Each disc brush of a pavement sweeper hangs from an arm that lifts it. The brush's head can also swing sideways under the arm when it hits a post.

Datum: the arm's pivot axis; "up" is along the swing pin.
- Pivot boss: 37.1 mm across, 119 mm long, in a space 123 mm wide.
- Swing pin and stop pin, 19.05 mm, at 147 and 87 mm ahead. A separate plate, cut to suit, holds their tops 23 mm above the axis.
- The lifting rod's two lugs, 24 mm long, stand 290 mm ahead, their feet 28 mm below the axis. The rod pulls 200 N.
- The head uses everything from 30.8 mm below the axis down.
- The motor lead's 14 mm grommet is 44 mm ahead, 30 mm to the left.
- When the head meets its stop, the pins push opposite ways with 3,000 N. The stop pin's load acts 19 mm below the arm.
- Grit and water; 400 a year.

The stop load tries to twist the arm about an upright axis: 3,000 N × 60 mm = 180 N m. A wide channel resists that with little steel. I fold it from 2.28 mm S235, 106 mm across, with a floor and two cheeks. The couple puts 180,000 / 104 = 1,730 N into each cheek, or 14 MPa over its full height.

The floor sets the thickness. It lies 20 mm above the load on the stop pin and 51 mm below the closing plate, so it takes about 4.2 kN. On the pin's 19 × 2.28 mm that is 97 MPa.

The cheeks run past the floor to form eyes round the boss, with 37.4 mm holes through both in line. They reach 23 mm above the axis to take the closing plate, and slope down toward the front, where only the rod's lugs stand. Pin holes are 19.3 mm. Laser cutting and two bends make the part; the boss, the lugs and the stop pin are welded in before coating.

At the floor's rear end, each cheek's lower edge steps up 7.6 mm, square to the bend, and then runs level to the eye. An edge straight from the floor to the eye would leave the bend at only 12 degrees, and stay within the bend's width for 24 mm. A round relief that clears this has a radius of 25 mm, and breaks about 3 mm into the boss hole and, on the left, 3 mm into the grommet's hole, which then can't hold its grommet. The step ends 2.8 mm above the bend, so the bend needs no relief. It leaves 17 mm of metal from its corner to the boss hole, and 4.3 mm under the hole, as at the eye's top and rear. The grommet's hole keeps 10 mm to the floor's rear edge.

CAD program (CadQuery, mm):

```python
"""Disc arm. The origin lies on the brush's axis, at the bristle tips; x runs to the left, y to the rear, z up along the swing pin.
The pivot axis, the brief's datum, is at y = 352.0, z = 237.6."""

from math import cos, pi, radians, sin
import cadquery as cq

DECK_T = 2.28
BEND_R = 2.5  # inside
LEAD_HOLE = 14
DISC_Y, DISC_R, DISC_TILT = 230, 260, 5
ARM_HALF = 53
ARM_FLOOR, ARM_SPAN, ARM_EYE, ARM_WEB_Y, ARM_LEAD = 207, (40, 325), 23, (150, 285), (30, 308)  # floor's underside, floor's ends, pivot axis to the eyes' edge, closing plate's ends, lead's hole
SWING_Y = 205
SWING_STOP_R = 60
PIVOT_Y = 560
PIVOT_Z = 290
PIVOT_D = 19.05
BOSS_D = 38.1
BUSH_PLAY = 0.25

tilt = radians(DISC_TILT)
dy, dz = PIVOT_Y - DISC_Y, PIVOT_Z - DISC_R * sin(tilt)
ARM_PIVOT = (dy * cos(tilt) + dz * sin(tilt), dz * cos(tilt) - dy * sin(tilt))  # y, z
ARM_TOP = ARM_PIVOT[1] + ARM_EYE

eye = [
    (ARM_PIVOT[0] + ARM_EYE / cos(pi / 8) * cos(k * pi / 8), ARM_PIVOT[1] + ARM_EYE / cos(pi / 8) * sin(k * pi / 8))
    for k in (-3, -1, 1, 3)
]
step = (ARM_SPAN[1], eye[0][1])  # square to the bend, which then ends free and needs no relief
edge = [*((y, ARM_FLOOR) for y in ARM_SPAN), step, *eye, (ARM_WEB_Y[0], ARM_TOP), (ARM_SPAN[0], ARM_FLOOR + 24)]

# the space between the cheeks, above the floor
channel = (
    cq.Workplane("XY", origin=(0, 0, ARM_FLOOR + DECK_T))
    .box(2 * (ARM_HALF - DECK_T), 400, 100, centered=(True, False, False))
    .edges("|Y and <Z")
    .fillet(BEND_R)
)
boss = cq.Workplane("YZ", origin=(0, *ARM_PIVOT)).circle((BOSS_D - 0.7) / 2).extrude(ARM_HALF + 1, both=True)
swing_holes = (
    cq.Workplane("XY", origin=(0, 0, ARM_FLOOR - 1))
    .pushPoints([(0, SWING_Y), (0, SWING_Y + SWING_STOP_R)])
    .circle((PIVOT_D + BUSH_PLAY) / 2)
    .extrude(5)
)
lead_hole = cq.Workplane("XY", origin=(*ARM_LEAD, ARM_FLOOR - 1)).circle(LEAD_HOLE / 2).extrude(5)

arm = (
    cq.Workplane("YZ")
    .polyline(edge)
    .close()
    .extrude(ARM_HALF, both=True)
    .edges("|Y and <Z")
    .fillet(BEND_R + DECK_T)
    .cut(channel)
    .cut(boss)
    .cut(swing_holes)
    .cut(lead_hole)
)

result = arm
```
